This gear turns the camera head of a small rover. It sits on the lower end of the head's hollow spindle.

- The pinion has 24 teeth of module 0.5 and 20 degrees, 24 mm from the spindle's axis. The head must turn at a third of its speed.
- The spindle's seat is 27.96 mm across and 10.5 long. Its lower 5.5 mm has a flat, 0.5 mm deep.
- The pinion's teeth stand beside the seat's upper 6 mm.
- The gear case is bored to 39 mm. Its floor lies 1 mm below the seat, with a hole of 32 mm round the spindle.
- Torque at the head is 0.3 N m, with peaks of 0.6, both ways and without slip.
- It runs in vacuum grease, and comes off for service.
- Three a year.

A third of the speed means 72 teeth, and (72 + 24) × 0.5 / 2 gives the 24 mm between centres. The tips are then 37 mm across, 1 mm clear of the case all round.

At peak a tooth sees 0.6 / 0.018 = 33 N. With a 5 mm face that bends it by about 33 / (5 × 0.5 × 0.43) = 31 MPa, so 7075 will do, and it keeps weight off the spindle. The face is 1 mm narrower than the pinion's teeth, so the gear would keep its full contact up to 1 mm low. But there its hub touches the case's floor, so it may sit 0.5 mm low at most.

Below the teeth is a hub 5.5 mm long, where the flat lies. An M3 set screw there carries the torque both ways and lets the gear come off. The hub is 34.5 mm across: just under the roots, so the hob runs out freely, and enough for 3.2 mm of thread.

The blank is turned and bored in one chucking and hobbed on its bore, so the teeth run true to the bore. The bore is 28 mm, 0.04 mm over the seat, and the set screw draws the gear 0.02 mm off the spindle's axis. That changes the backlash by 2 × 0.02 × tan 20° = 0.015 mm at most, and this gear's teeth are thinned by 0.06 mm, so the mesh stays free.

The model, in FreeCAD:

```python
"""Pan gear."""

import math
import FreeCAD as App
import Part
from FreeCAD import Vector

SMALL_ID = 15
MODULE_OF_GEARS, BACKLASH, PINION_TEETH, PAN_TEETH, TILT_TEETH = 0.5, 0.06, 24, 72, 56
GEAR_FACE = 5
GEAR_HUB = 5.5
PINION_FACE = 6
PINION_HUB = 5
PAN_GEAR_BORE = 28
HEAD_MOTOR = dict(d=16, length=52, pilot=6, circle=12, screws=2, shaft=3, flat=0.3, reach=15)


def polar(r, angle, z):
    return Vector(r * math.cos(math.radians(angle)), r * math.sin(math.radians(angle)), z)


def gear_outline(z, teeth):
    """Involute teeth of 20 degrees; one points along +X."""
    pitch = MODULE_OF_GEARS * teeth / 2
    base, root, tip = pitch * math.cos(math.radians(20)), pitch - 1.25 * MODULE_OF_GEARS, pitch + MODULE_OF_GEARS

    def half_tooth(r):
        involute = [math.tan(a) - a for a in (math.radians(20), math.acos(min(base / r, 1)))]
        return 90 / teeth + math.degrees(involute[0] - involute[1] - BACKLASH / (2 * pitch))

    edges = []
    for k in range(teeth):
        middle = 360 * k / teeth
        rising, falling = ([polar(r, middle + side * half_tooth(r), z) for r in (root, pitch, tip)] for side in (-1, 1))
        following = polar(root, middle + 360 / teeth - half_tooth(root), z)
        edges += [
            Part.Arc(*rising).toShape(),
            Part.LineSegment(rising[2], falling[2]).toShape(),
            Part.Arc(*falling[::-1]).toShape(),
            Part.LineSegment(falling[0], following).toShape(),
        ]
    return Part.Face(Part.Wire(edges))


GEARS = {  # teeth, bore, hub diameter, hub length, face width, set screw
    "pan": (PAN_TEETH, PAN_GEAR_BORE, 34.5, GEAR_HUB, GEAR_FACE, 3),
    "tilt": (TILT_TEETH, SMALL_ID, 22, GEAR_HUB, GEAR_FACE, 3),
    "pinion": (PINION_TEETH, HEAD_MOTOR["shaft"], 9.5, PINION_HUB, PINION_FACE, 2),
}
kind = "pan"

teeth, bore, hub, hub_l, face, screw = GEARS[kind]
height = hub_l + face

# Toothed rim on a hub with a chamfered foot
gear = gear_outline(hub_l, teeth).extrude(Vector(0, 0, face))
gear = gear.multiFuse([
    Part.makeCone(hub / 2 - 0.2, hub / 2, 0.2),
    Part.makeCylinder(hub / 2, hub_l - 0.2, Vector(0, 0, 0.2)),
]).removeSplitter()

# Bore, chamfered at both ends
gear = gear.cut(Part.makeCylinder(bore / 2, height))
gear = gear.cut(Part.makeCone(bore / 2 + 0.3, bore / 2, 0.3))
gear = gear.cut(Part.makeCone(bore / 2, bore / 2 + 0.3, 0.3, Vector(0, 0, height - 0.3)))

# Set screw, through one side of the hub
gear = gear.cut(Part.makeCylinder(screw / 2, hub, Vector(0, 0, hub_l / 2), Vector(1, 0, 0)))

result = gear
Part.show(result)
```
